Holds the electronics of an exercise bike upright inside its housing, on top of the steel base rail.

- Power supply: metal case 82 x 99 x 30 mm, 230 g, with M3 threads in its back at 62 x 74 mm.
- Controller: board 80 x 70 mm, with four M3 holes at 68 x 58 mm. It needs 8 mm of air behind it.
- Both are centred 70 mm above the rail, back to back across the bike's mid-plane.
- The rail takes two 4.2 mm tapping screws, 60 mm apart and 18 mm to the right of the mid-plane, driven from above.
- The bike is tipped and rolled about, so nothing may work loose.
- 20,000 a year.

One upright sheet with a device on each face needs the least floor, so the bracket is a plain L: 96 mm wide, 130 mm high, with a 30 mm foot. It is stamped and bent from 1.9 mm S235 in a progressive die, then zinc plated.

The supply's four holes are 3.4 mm. Its screw heads lie behind the controller, in the 8 mm gap that the standoffs make anyway. The standoffs are pressed into 4.2 mm holes. The two patterns miss each other by 4.7 mm of metal.

The foot points right, under the controller. Its screws therefore go in before the board is mounted, while a driver still has a clear way down. Their 4.5 mm holes are 12 mm clear of the bend, so bending does not distort them. Free corners are rounded to 4 mm for the sake of wires and hands.

The model, in CadQuery:

```python
"""Board bracket."""

import cadquery as cq

THIN = 1.9
BOARD_BRACKET = (96, 130, 30)
BOARD_Z = 70
BOARD_SCREWS = (68, 58)
SUPPLY_SCREWS = (62, 74)
BRACKET_SCREWS = (-30, 30)


w, h, foot = BOARD_BRACKET
bracket = (
    cq.Workplane("YZ")
    .polyline([(0, 0), (foot, 0), (foot, THIN), (THIN, THIN), (THIN, h), (0, h)])
    .close()
    .extrude(w / 2, both=True)
    .edges(cq.selectors.NearestToPointSelector((0, THIN, THIN)))
    .fillet(THIN)
    .edges(cq.selectors.NearestToPointSelector((0, 0, 0)))
    .fillet(2 * THIN)
    .edges("(|Y and >Z) or (|Z and >Y)")
    .fillet(4)
)
for d, sizes in ((3.4, SUPPLY_SCREWS), (4.2, BOARD_SCREWS)):
    bracket = (
        bracket.copyWorkplane(cq.Workplane("XZ", origin=(0, 0, BOARD_Z)))
        .rarray(*sizes, 2, 2)
        .hole(d, 3 * THIN)
    )
bracket = (
    bracket.copyWorkplane(cq.Workplane("XY", origin=(0, 0, THIN)))
    .pushPoints([(x, 18) for x in BRACKET_SCREWS])
    .hole(4.5, 3 * THIN)
)

result = bracket
```
